On a self-driving floor scrubber, a depth camera looks forward from the front right corner. This cover closes the corner around it.

Datum: x right from the machine's middle, y back from the bumper's face, z up from the floor.

- Front cover's flank: x = 303 + y/6.
- Side pillar above and behind: outer face x 450, lower edge through (y, z) (0, 788), (70, 762), (286, 398).
- Ledge below: z = 371 + 0.095 y.
- Steel bracket with M5 nuts, facing forward at (348, 72, 736), (392, 72, 730) and (340, 114, 512), and outward at (446, 197, 432).
- Camera: 90 mm high, 25 mm wide, its front at (409, 92, 567).
- A separate window cap, glued in, covers the corner from x 393.5 outward, z 514 to 621.
- Knocks and splashes; 5 to 40 °C.
- 300 a year.

Four neighbours meet here, and a camera cap must fit closely, so the cover needs accuracy more than size. ABS, injection-moulded with an even 3 mm wall, gives that, and a tool this small can be afforded at 300 a year.

The shell keeps about 2 mm from pillar and ledge and 3 mm from the front cover. Its rounded outer edge follows the machine's flank, and the side wall has 1° of draft.

The bracket lies well behind the front face. Three tapered wells, 11 mm wide at the bottom, therefore lead the screws back to it; the shell is clamped on steel and doesn't bend. The fourth screw holds the side wall. The 5.5 mm holes are drilled in a jig afterwards.

The front is set back in a faceted recess round the camera, and an opening takes the glued cap.

The model, in build123d:

```python
"""Right corner. Here x runs to the machine's left, against the brief's: the left corner is drawn first, and its mirror image, at negative x, is the part."""

import math
from functools import cache
from build123d import *

LEFT = (1, 0, 0)
FORE = (0, -1, 0)
UP = (0, 0, 1)
CUT = Mode.SUBTRACT


def outline(plane, points, r=0):
    """A closed sketch through points (u, v), or (u, v, corner radius); r rounds the other corners."""
    corners = []
    for before, here, after in zip(points[-1:] + points[:-1], points, points[1:] + points[:1]):
        p, radius = Vector(here[:2]), here[2] if len(here) > 2 else r
        a, b = (Vector(before[:2]) - p).normalized(), (Vector(after[:2]) - p).normalized()
        half = math.radians(a.get_angle(b)) / 2
        run = radius / math.tan(half)
        corners.append([p + a * run, p + (a + b).normalized() * (radius / math.sin(half) - radius), p + b * run] if radius else [p])
    edges = []
    for corner, following in zip(corners, corners[1:] + corners[:1]):
        if len(corner) == 3:
            edges.append(Edge.make_three_point_arc(*corner))
        if (following[0] - corner[-1]).length > 1e-6:
            edges.append(Edge.make_line(corner[-1], following[0]))
    return plane * Face(Wire(edges))


def prism(plane, start, end, points, r=0, mode=Mode.ADD):
    """Extrudes a sketch from start to end along its plane's normal."""
    return extrude(outline(plane.offset(start), points, r), end - start, dir=plane.z_dir, mode=mode)


def upright(z0, z1, points, r=0, mode=Mode.ADD):
    """Extrudes a plan (x, y)."""
    return prism(Plane.XY, z0, z1, points, r, mode)


def turned(points, r=0, plane=Plane.XY, mode=Mode.ADD):
    """Revolves a half section (radius, z) about the plane's normal."""
    return revolve(outline(Plane(plane.origin, plane.x_dir, -plane.y_dir), points, r), Axis(plane.origin, plane.z_dir), mode=mode)


def rod(d, z0, z1, mode=Mode.ADD):
    """A cylinder along z, at each of the current locations."""
    with Locations((0, 0, (z0 + z1) / 2)):
        return Cylinder(d / 2, abs(z1 - z0), mode=mode)


def drill(sites, d, depth=30, start=1):
    """Holes that begin just above each site and go against its z."""
    with Locations(*sites):
        rod(d, start, -depth, CUT)


def rect(u0, u1, v0, v1):
    return [(u0, v0), (u1, v0), (u1, v1), (u0, v1)]


def shifted(points, by, closed=True):
    """The outline with each edge moved to its left, by one distance or by one for each edge."""
    ends = [Vector(p[:2]) for p in points]
    pairs = list(zip(ends, ends[1:] + ends[:1] if closed else ends[1:]))
    lines = [(n := Vector(a.Y - b.Y, b.X - a.X).normalized(), n.dot(a) + d) for (a, b), d in zip(pairs, by if isinstance(by, list) else [by] * len(pairs))]
    meet = lambda m, c, n, d: ((c * n.Y - d * m.Y) / (m.X * n.Y - m.Y * n.X), (d * m.X - c * n.X) / (m.X * n.Y - m.Y * n.X))
    if closed:
        return [meet(*a, *b) for a, b in zip(lines[-1:] + lines, lines)]
    first, last = ends[0] + lines[0][0] * by, ends[-1] + lines[-1][0] * by
    return [(first.X, first.Y), *(meet(*a, *b) for a, b in zip(lines, lines[1:])), (last.X, last.Y)]


def bevelled(plane, points, levels, mode=Mode.ADD):
    """An extrusion with flat drafted sides: at each level (height, inset) the anticlockwise outline is set in by one distance, or one for each edge."""
    rings = [[plane.from_local_coords((*p, h)) for p in shifted(points, inset)] for h, inset in levels]
    sides = [[a[i - 1], a[i], b[i], b[i - 1]] for a, b in zip(rings, rings[1:]) for i in range(len(points))]
    return add(Solid(Shell([Face(Wire.make_polygon(ring)) for ring in (rings[0], *sides, rings[-1])])).fix().clean(), mode=mode)


def facet(a, b, c, inside, depth=0):
    """Cuts the part by the plane through three points, set in by depth, and keeps the side of the fourth."""
    normal = (Vector(b) - Vector(a)).cross(Vector(c) - Vector(a)).normalized()
    normal *= -math.copysign(1, normal.dot(Vector(inside) - Vector(a)))
    return split(bisect_by=Plane(Vector(a) - normal * depth, z_dir=normal), keep=Keep.BOTTOM)


def site(point, way, x_dir=None):
    """A place whose z points the given way; for a screw, out of the face under its head."""
    return (Plane(point, x_dir, way) if x_dir else Plane(origin=point, z_dir=way)).location


def opposite(s):
    """The same site on the machine's other side."""
    p, flip = Plane(s), lambda v: (-v.X, v.Y, v.Z)
    return site(flip(p.origin), flip(p.z_dir), flip(p.x_dir))


def pairs(sites):
    return [*sites, *map(opposite, sites)]


SHELL = 3
ARCH_X = 450
LEDGE_Z = 371
LEDGE_RISE = 0.095
COVER_X = 303
COVER_FLARE = 1 / 6
ARCH_LINE = [(0, 788), (70, 762), (286, LEDGE_Z + LEDGE_RISE * 286), (640, LEDGE_Z + LEDGE_RISE * 640), (730, 617), (730, 1012), (849, 1275), (0, 1275)]


def sloping(z, rise):
    """A plane that has the height z at the bumper and rises toward the rear."""
    return Plane((0, 0, z), LEFT, (0, -rise, 1))


LEDGE_FACE = sloping(LEDGE_Z, LEDGE_RISE)
CORNER_TOP_Y, CORNER_Y, CORNER_DRAFT = 72, 114, 1
CORNER_SIDE = Plane((ARCH_X - 3, 85, 0), (math.sin(math.radians(CORNER_DRAFT)), math.cos(math.radians(CORNER_DRAFT)), 0), (math.cos(math.radians(CORNER_DRAFT)), -math.sin(math.radians(CORNER_DRAFT)), 0))
CORNER_BOSSES = [site((x, y - SHELL, z), FORE) for x, y, z in ((348, CORNER_TOP_Y, 736), (392, CORNER_TOP_Y, 730), (340, CORNER_Y, 512))]
CORNER_SCREWS = pairs([*CORNER_BOSSES, CORNER_SIDE.location * Pos(112, 432, 0)])


def edge_plane(a, b, gap):
    """The plane through a side view's edge, facing to its right and moved that way by gap."""
    return Plane((0, *a), LEFT, (0, b[1] - a[1], a[0] - b[0])).offset(gap)


def trimmed(planes):
    """Keeps what lies in front of the planes on which a shell's rim ends."""
    for plane in planes:
        split(bisect_by=plane)


CORNER_RIM = [edge_plane(*ARCH_LINE[0:2], 2), edge_plane(*ARCH_LINE[1:3], 2), LEDGE_FACE.offset(2), Plane((COVER_X + 3, 0, 0), UP, (1, -COVER_FLARE, 0))]


def corner_recess(depth):
    inside = (370, 50, 600)
    with BuildPart() as p:
        upright(380, 760, shifted([(280, 0), (460, 0), (460, 50), (392, 88), (280, 13)], -depth))
        facet((311, 25, 707), (424, 74, 692), (392, 88, 675), inside, -depth)
        facet((333, 35, 430), (415, 71, 505), (392, 88, 512), inside, -depth)
    return p.part


@cache
def corner_body(depth):
    side = CORNER_SIDE.from_local_coords((250, 0, 0))
    with BuildPart() as p:
        plan = shifted([(290, 15.7), (ARCH_X - 3, 85), (side.X, side.Y), (290, side.Y)], [depth, depth, -depth, -depth])
        upright(340 - depth, 800 + depth, [plan[0], (*plan[1], 14 - depth), *plan[2:]])
        facet((322, 30, 430), (ARCH_X, 86, 455), (343, 72, 372), (400, 200, 600), depth)
        add(corner_recess(depth), mode=CUT)
        for boss in CORNER_BOSSES:  # wells for the screws
            turned([(0, -depth), (5.5 + depth, -depth), (7 + depth, 80), (0, 80)], plane=Plane(boss), mode=CUT)
    return p.part


def camera_bay(gap=0):
    """The part of a corner cover that is a cap of its own, in front of the camera."""
    with BuildPart(mode=Mode.PRIVATE) as p:
        bevelled(Plane.XZ, rect(393.5, 460, 514, 621), [(-128 - 14 * gap, 0.6 - gap), (-60, -0.6 - gap)])  # the rear seam has room for the cap's gate mark
    return p.part


@cache
def make_left_corner():
    with BuildPart() as p:
        add(corner_body(0))
        add(corner_body(SHELL), mode=CUT)
        trimmed(CORNER_RIM)
        drill(CORNER_SCREWS[:4], 5.5, 5)
        add(camera_bay(0.05), mode=CUT)
    return p.part


part = make_left_corner()

with BuildPart() as other:
    add(part.mirror(Plane.YZ))

result = other.part
```
